The middle shell of a robot's painting wrist joins two turning axes that cross inside it, bending the line by 60°. All distances run from the crossing. Both neighbouring shells are 144 mm across and end at 45.5 mm, with seal lips for a 125 mm shaft reaching 8 mm further. On the first axis a hub 62 mm across, collared to 68 mm between 27 and 22 mm, ends at 9.5 mm, with two M8 threads at 24 mm radius, ±45°, and a 6 mm dowel between them; it drives with 74 N m peak. On the second, a bearing ring (35 mm bore, 62 mm outside) seats at 35.5 mm with eight M4 on 45 mm. A bearing cartridge 35 mm across runs through it, in to 19.3 mm. Two bevel gears, 114 mm across, belong to the neighbours; they reach in to 27 mm and mesh at the inside of the bend. Smaller ones, 30 mm across, mesh at the crossing. It is greased inside, wiped with solvent outside; 300 a year.

Outside, this is a plain 60° pipe bend, 144 mm across to match its neighbours, so the wrist stays smooth at any angle. I cast it in A356 in sand and machine it along both axes.

Each end carries a spigot 124 mm across and 8 mm long. A 0.5 mm steel sleeve pressed on it gives the seal its 125 mm running surface, since bare aluminium would wear. Inside the spigots, 118 mm bores run to 25.5 mm from the crossing. They clear the large gears by 2 mm round the rim and 1.5 mm at the floor, and break into each other at the inside of the bend, where those gears mesh.

The hub sits in a 62 mm bore. Two long M8 screws, sunk in from the outside of the bend, clamp it. If the dowel alone took the 74 N m, that would be 3.1 kN at 24 mm radius, about 70 MPa on the casting. Left open, the counterbores over the screws' heads would be pockets 14 mm wide and about 13 mm deep, where paint and solvent gather and no cloth reaches. So once the screws are tight, their sockets are capped and the degreased counterbores filled flush with two-part polysulphide sealant, about 2 cm³ each. It stands wiping with solvent, cures right through at that depth, and has no silicone in it, which would crater the paint. It has to be dug out before the hub can come off. A central island, bored 35 mm, seats the bearing ring.

The part in FreeCAD (millimetres):

```python
"""Bend shell."""

import math
import FreeCAD as App
import Part
from FreeCAD import Vector

BEND_LEG = 90
SLANT = 30  # half the angle of the bend
WEAR_WALL = 0.5
HUB_DOWEL = (6, 16)
PITCH = {3: 0.5, 4: 0.7, 5: 0.8, 6: 1, 8: 1.25, 10: 1.5, 12: 1.75}
CLEARANCE = {3: 3.4, 4: 4.5, 5: 5.5, 6: 6.6, 8: 9, 10: 11, 12: 13.5}
HEAD = {3: 5.5, 4: 7, 5: 8.5, 6: 10, 8: 13, 10: 16, 12: 18}
SEAM_R = 72
SEAM = BEND_LEG / 2 - 0.5  # a shell's edge from its crossing
WEDGE = 24.5  # middle of the hub's collar from the crossing; the shell's floors lie 1 farther out
RING_SEAT = 35.5
BEND_HUB_W = 15
REDUCER_OUT_D = 62


def level(z, way=1, x=0, y=0):
    """A plane square to Z that looks up or down."""
    return App.Placement(Vector(x, y, z), App.Rotation(Vector(1, 0, 0), 0 if way > 0 else 180))


def facing(point, normal):
    """A plane at a point that looks along a normal."""
    return App.Placement(point, App.Rotation(Vector(0, 0, 1), normal))


def offset(plane, x=0, y=0, z=0):
    """A plane moved in its own frame."""
    return plane * App.Placement(Vector(x, y, z), App.Rotation())


def polar(r, angle):
    return r * math.cos(math.radians(angle)), r * math.sin(math.radians(angle))


def radial(r, angle, z):
    """A plane that looks outward from the Z axis."""
    return facing(Vector(*polar(r, angle), z), Vector(*polar(1, angle), 0))


def circle(pcd, count, start=0):
    return [polar(pcd / 2, start + 360 * k / count) for k in range(count)]


def seal_boss(d, root, end, lead):
    """Profile of a boss whose wear sleeve brings it to d."""
    r = d / 2 - WEAR_WALL
    return [(0, root), (r, root), (r, end - lead), (r - lead, end), (0, end)]


CENTRE = [(0, 0)]


def spin(profile, plane):
    """Revolves (r, z) points about the plane's normal."""
    points = [Vector(r, 0, z) for r, z in profile]
    section = Part.Face(Part.makePolygon(points + points[:1]))
    body = section.revolve(Vector(0, 0, 0), Vector(0, 0, 1), 360)
    body.Placement = plane
    return body


def seat(plane, d, depth, island=0, lead=0.8):
    """A round milled recess below a plane."""
    mouth = [(d / 2, -lead), (d / 2 + lead, 0)] if lead else [(d / 2, 0)]
    return spin([(island / 2, -depth), (d / 2, -depth), *mouth, (island / 2, 0)], plane)


def drilled(plane, points, d, depth, kind="point", tap=0, thread=0):
    """Bodies of holes; kind: point, flat or ream."""
    point = 0 if kind == "flat" else d / 2 / math.tan(math.radians(70))
    mouth = [(d / 2, -thread), (tap / 2, -thread), (tap / 2, 0)] if tap else [(d / 2, 0)]
    profile = [(0, -depth - point), (d / 2, -depth), *mouth, (0, 0)]
    return [spin(profile, offset(plane, x, y)) for x, y in points]


def tap_drill(m):
    return round(m - PITCH[m] + 0.01, 1)


def tapped(plane, points, m, thread):
    return drilled(plane, points, tap_drill(m), thread + 3 * PITCH[m], tap=m, thread=thread)


def zero_mark(plane, proud=0):
    """One of two gauge holes that stand in line across a seam when its axis is at zero."""
    return drilled(offset(plane, z=proud), CENTRE, 4, 6 + proud, "ream")


def grease_port(plane, depth, thread=14, proud=0.5):
    """A tapped port; its cutter starts proud of the plane to clear the outer skin."""
    return drilled(offset(plane, z=proud), CENTRE, tap_drill(10), depth + proud, tap=10, thread=thread + proud)


SECOND_SLANT = App.Placement(Vector(0, 0, 0), App.Rotation(Vector(0, 1, 0), -2 * SLANT))  # in the bend shell
BEND_SCREWS, BEND_DOWEL = [polar(24, a) for a in (45, -45)], (24, 0)
RING_SCREWS = circle(45, 8, 22.5)
SPIGOT_D = 125
SPIGOT_L = 8


def bend_shell_outside():
    edge = Part.Circle(Vector(0, 0, -SEAM), Vector(0, 0, 1), SEAM_R).toShape()
    section = Part.Face(Part.Wire([edge]))
    return section.revolve(Vector(-SEAM / math.tan(math.radians(SLANT)), 0, -SEAM), Vector(0, -1, 0), 2 * SLANT)


BEND_MOUTH, BEND_FACE = SEAM + SPIGOT_L, level(BEND_HUB_W - WEDGE, -1)
BEND_COLLAR_D, BEND_COLLAR = 68, 2.5  # the hub's collar: its diameter, and how far it reaches each way from WEDGE
BEND_SHELL_SEATS = [
    seat(level(-BEND_MOUTH, -1), SPIGOT_D - 7, BEND_MOUTH - WEDGE - 1, lead=0),
    seat(level(-WEDGE - 1, -1), BEND_COLLAR_D + 1, BEND_COLLAR + 1.5, lead=0),
    seat(level(BEND_COLLAR + 0.5 - WEDGE, -1), REDUCER_OUT_D, BEND_HUB_W - BEND_COLLAR - 0.5, lead=0.5),
    seat(BEND_FACE, 34, 12, lead=0),
    seat(offset(SECOND_SLANT, z=BEND_MOUTH), SPIGOT_D - 7, BEND_MOUTH - RING_SEAT, lead=0),
    seat(offset(SECOND_SLANT, z=RING_SEAT), SPIGOT_D - 7, RING_SEAT - WEDGE - 1, 56, 0),
    seat(offset(SECOND_SLANT, z=RING_SEAT), 35, RING_SEAT + 2, lead=0.5),
]
BEND_SCREW_SEAT, SHELL_TOP = 47.5, 76  # over the screws' heads the counterbores are filled flush with sealant at assembly
BEND_PLUGS = [facing(Vector(35, 52 * side, 19.5), Vector(7, 7 * side, 4)) for side in (1, -1)] + [radial(SEAM_R, a, -32) for a in (270, 75)]  # grease in and out: middle bevels, coupling pair


def hub_screw_holes(face, spots, m, seat_z):
    """Screws that draw a shell's face onto its hub: drilled from that face, and counterbored from the other end."""
    return (drilled(level(SHELL_TOP), spots, HEAD[m] + 1, SHELL_TOP - seat_z, "flat")
            + drilled(face, spots, CLEARANCE[m], seat_z - face.Base.z + 1))


def hub_dowel_hole(face, spot):
    return drilled(level(face.Base.z, -1, *spot), CENTRE, HUB_DOWEL[0], HUB_DOWEL[1] / 2 + 1, "ream")


def bend_shell_holes():
    holes = hub_screw_holes(BEND_FACE, BEND_SCREWS, 8, BEND_SCREW_SEAT)
    holes += tapped(offset(SECOND_SLANT, z=RING_SEAT), RING_SCREWS, 4, 8)
    holes += hub_dowel_hole(BEND_FACE, BEND_DOWEL)
    for port, depth in zip(BEND_PLUGS, (60, 60, 20, 20)):
        holes += grease_port(port, depth, 17)
    return holes + zero_mark(radial(SEAM_R, 90, 10 - SEAM), 0.5)


shell = bend_shell_outside()
for side in (level(0, -1), SECOND_SLANT):
    shell = shell.fuse(spin(seal_boss(SPIGOT_D, SEAM, BEND_MOUTH, 1), side))
shell = shell.removeSplitter()
for body in BEND_SHELL_SEATS:
    shell = shell.cut(body)
shell = shell.removeSplitter()
for body in bend_shell_holes():
    shell = shell.cut(body)

result = shell.removeSplitter()
Part.show(result)
```
